Between a robot's steel tool flange and an insulated stack that carries a 130 kg welding gun, one piece has to join two bolt patterns, so that no screw runs from gun to robot. The flange has a raised pilot of 160 mm, 9 high, six M10 threads on 125 mm starting at 30 degrees, and a 10 mm dowel on that circle at 0. The stack has a centring bore of 158 mm, six M10 screws on 178 mm starting at 0 degrees, and a 10 mm dowel 91 mm out at 30. The wrist can tilt the gun with 1.9 kN m at peak. One per robot makes 1,500 a year.

Every gram here hangs at the far end of the arm. In 6061-T6 the piece weighs about 3.4 kg; in steel it would be near 10. It is round, so it is turned, then drilled, tapped and reamed on a fixture.

A rim 7 mm deep reaches over the 160 mm pilot and centres the adapter. It stops short of the pilot's foot, so the flat faces meet first. On the other side a 4 mm spigot enters the stack's 158 mm bore.

The two screw circles keep apart. The inner screws sink 18 mm, below the stack's face, with 24 mm of metal under their heads. At 1.9 kN m the most loaded one sees 4 × 1,900 / (6 × 0.125) = 10 kN, well within an M10. The stack's screws get threads 24 mm deep, because aluminium strips sooner than steel. They lie in the thick outer rim of the 220 mm disc. The middle is open at 100 mm, to save mass.

CAD program (build123d, mm):

```python
"""Tool adapter."""

import math
from collections import namedtuple
from build123d import *

FLOOR = Location()
STOCK = 3  # machining stock on castings
PLAY = 0.04  # gap on the radius at both centring fits, 0.08 on the diameter
TOOLING = 6.6  # holes that hold the turned piece on its fixture
DOWEL, DOWEL_LONG = 10, 20  # pins that clock a spigoted joint
PITCH = {3: 0.5, 4: 0.7, 5: 0.8, 6: 1, 8: 1.25, 10: 1.5, 12: 1.75, 16: 2, 20: 2.5, 24: 3}
CLEAR = {3: 3.4, 4: 4.5, 5: 5.5, 6: 6.6, 8: 9, 10: 11, 12: 13.5, 16: 17.5, 20: 22}  # ISO 273 medium
AXES = {"X": ((1, 0, 0), (0, 1, 0)), "Y": ((0, 1, 0), (0, 0, 1)), "Z": ((0, 0, 1), (1, 0, 0))}
DOWN = (Align.CENTER, Align.CENTER, Align.MAX)
CUT, ORIGIN = Mode.SUBTRACT, (0, 0, 0)
Seat = namedtuple("Seat", "way at d rise cored island lead", defaults=(0, 0, 0))
Pad = namedtuple("Pad", "way at long wide rise turn", defaults=(STOCK, 0))
Backing = namedtuple("Backing", "way at d rim")  # a flange's far side, faced from its rim in to this diameter
Keyseat = namedtuple("Keyseat", "way at long wide rise turn", defaults=(0,))
Holes = namedtuple("Holes", "way points d depth kind through jig", defaults=("drill", True, False))


def tapped(way, points, d, depth, through=False, jig=False):
    return Holes(way, points, d, depth, "tap", through, jig)


def sunk(way, points, d, depth):
    return Holes(way, points, d, depth, "flat", False)


def dowelled(way, *points, d=DOWEL, depth=DOWEL_LONG / 2):
    return Holes(way, list(points), d, depth, "ream", False)


def tooling(way, points, depth):
    return Holes(way, points, TOOLING, depth, jig=True)


def heading(way):
    return Vector(AXES[way[1]][0]) * (1 if way[0] == "+" else -1) if isinstance(way, str) else Vector(way).normalized()


def at(way, point=ORIGIN, turn=0):
    """The place whose z axis points that way."""
    across = AXES[way[1]][1] if isinstance(way, str) else None
    return Plane(origin=Vector(point), x_dir=across, z_dir=heading(way)).location * Rot(0, 0, turn)


def polar(radius, angle):
    return radius * math.cos(math.radians(angle)), radius * math.sin(math.radians(angle))


def spot(frame, *point):
    return tuple((frame * Pos(*point)).position)


def aim(frame, way):
    return tuple(Vector(spot(frame, *heading(way))) - frame.position)


def level(axis, height, points):
    """Points of a pattern, at that height along the axis."""
    return [spot(at("+" + axis), u, v, height) for u, v in points]


def circle(diameter, count, start=0, centre=(0, 0), skip=()):
    return [tuple(c + p for c, p in zip(centre, polar(diameter / 2, start + 360 * k / count))) for k in range(count) if k not in skip]


def oblong(u0, u1, v0, v1, radius=0):
    return [(u0, v0, radius), (u1, v0, radius), (u1, v1, radius), (u0, v1, radius)]


def eased(points):
    """Each corner (u, v, radius) as its start, middle and end; a negative radius is a chamfer."""
    flat, out = [Vector(p[0], p[1]) for p in points], []
    for k, p in enumerate(points):
        here, radius = flat[k], p[2] if len(p) > 2 else 0
        back, on = (flat[k - 1] - here).normalized(), (flat[(k + 1) % len(flat)] - here).normalized()
        half = math.radians(back.get_angle(on)) / 2
        reach = radius / math.tan(half) if radius > 0 else -radius
        middle = here + (back + on).normalized() * (radius / math.sin(half) - radius) if radius > 0 else None
        out.append((here + back * reach, middle, here + on * reach))
    return out


def outline(points):
    """A sketch face through corners (u, v) or (u, v, radius)."""
    if isinstance(points, Face):
        return points
    turns, edges = eased(points), []
    for (start, middle, end), following in zip(turns, turns[1:] + turns[:1]):
        if middle is not None:
            edges.append(Edge.make_three_point_arc(start, middle, end))
        elif (end - start).length > 1e-6:
            edges.append(Edge.make_line(start, end))
        if (following[0] - end).length > 1e-6:
            edges.append(Edge.make_line(end, following[0]))
    return Face(Wire(edges))


def spin(profile, axis="Z", centre=ORIGIN, mode=Mode.ADD):
    """Revolves corners (radius, height) about an axis."""
    revolve(at("+" + axis, centre) * Rot(90, 0, 0) * outline(profile), Axis(centre, AXES[axis][0]), mode=mode)


def slab(shape, axis, start, end, mode=Mode.ADD, frame=FLOOR):
    """Extrudes an outline along an axis; it lies on the next two axes (X: y, z; Y: z, x; Z: x, y)."""
    extrude(frame * at("+" + axis) * Pos(0, 0, start) * outline(shape), end - start, aim(frame, "+" + axis), mode=mode)


def machine(cuts):
    """Takes seats, faces, pads, keyseats and holes out of the part being built."""
    for c in cuts:
        if isinstance(c, Holes):
            with Locations(*[at(c.way, p) for p in c.points]):
                Cylinder(c.d / 2, c.depth, align=DOWN, mode=CUT)
                if c.kind == "tap" and not c.through:
                    Cylinder((c.d - PITCH[c.d]) / 2, c.depth + 3 * PITCH[c.d], align=DOWN, mode=CUT)
                if c.kind == "ream" and not c.through:
                    Cylinder(c.d / 2 - 0.1, c.depth + 1, align=DOWN, mode=CUT)
        elif isinstance(c, (Pad, Keyseat)):
            shape = oblong(-c.long / 2, c.long / 2, -c.wide / 2, c.wide / 2, min(10, c.wide / 2))
            slab(shape, "Z", 0, c.rise + 0.5, CUT, at(c.way, c.at, c.turn))
        elif isinstance(c, Backing):
            slab(Face(Wire.make_circle(c.rim / 2 + 1), [Wire.make_circle(c.d / 2)]), "Z", -STOCK - 1, 0, CUT, at(c.way, c.at))
        else:
            inner, lead = (c.island / 2, c.lead) if isinstance(c, Seat) else (0, 0)
            mouth = [(c.d / 2, c.rise - lead), (c.d / 2 + lead + 0.5, c.rise + 0.5)] if lead else [(c.d / 2, c.rise + 0.5)]
            section = outline([(inner, 0), (c.d / 2, 0), *mouth, (inner, c.rise + 0.5)])
            revolve(at(c.way, c.at) * Rot(90, 0, 0) * section, Axis(c.at, heading(c.way)), mode=CUT)


FLANGE_PILOT = 160
PILOT_DEEP = 8
TOOL_BOLTS = circle(125, 6, 30)
TOOL_PINS = circle(125, 2)
ADAPTER_THICK = 38
ADAPTER_HEADS = -24
STACK_BOLTS = circle(178, 6)
STACK_PIN = polar(91, 30)
STACK_PILOT = 158
TOOL_ADAPTER = [(50, -ADAPTER_THICK - 4), (STACK_PILOT / 2 - PLAY, -ADAPTER_THICK - 4, -1), (STACK_PILOT / 2 - PLAY, -ADAPTER_THICK), (110, -ADAPTER_THICK, -1), (110, PILOT_DEEP - 1, -1),
                (FLANGE_PILOT / 2 + PLAY, PILOT_DEEP - 1, -0.5), (FLANGE_PILOT / 2 + PLAY, 0), (50, 0)]
TOOL_ADAPTER_CUTS = [tooling("-Z", level("Z", -ADAPTER_THICK, circle(190, 2, 90)), ADAPTER_THICK + PILOT_DEEP - 1),
                     sunk("-Z", level("Z", -ADAPTER_THICK - 4, TOOL_BOLTS), 18, ADAPTER_THICK + 4 + ADAPTER_HEADS), Holes("-Z", level("Z", ADAPTER_HEADS, TOOL_BOLTS), CLEAR[10], -ADAPTER_HEADS),
                     tapped("-Z", level("Z", -ADAPTER_THICK, STACK_BOLTS), 10, 24), dowelled("-Z", (*STACK_PIN, -ADAPTER_THICK)),
                     Holes("-Z", level("Z", -ADAPTER_THICK - 4, TOOL_PINS[:1]), DOWEL, ADAPTER_THICK + 4, "ream")]
profile = TOOL_ADAPTER
cuts = TOOL_ADAPTER_CUTS

with BuildPart() as part:
    spin(profile)
    machine(cuts)

result = part.part
```
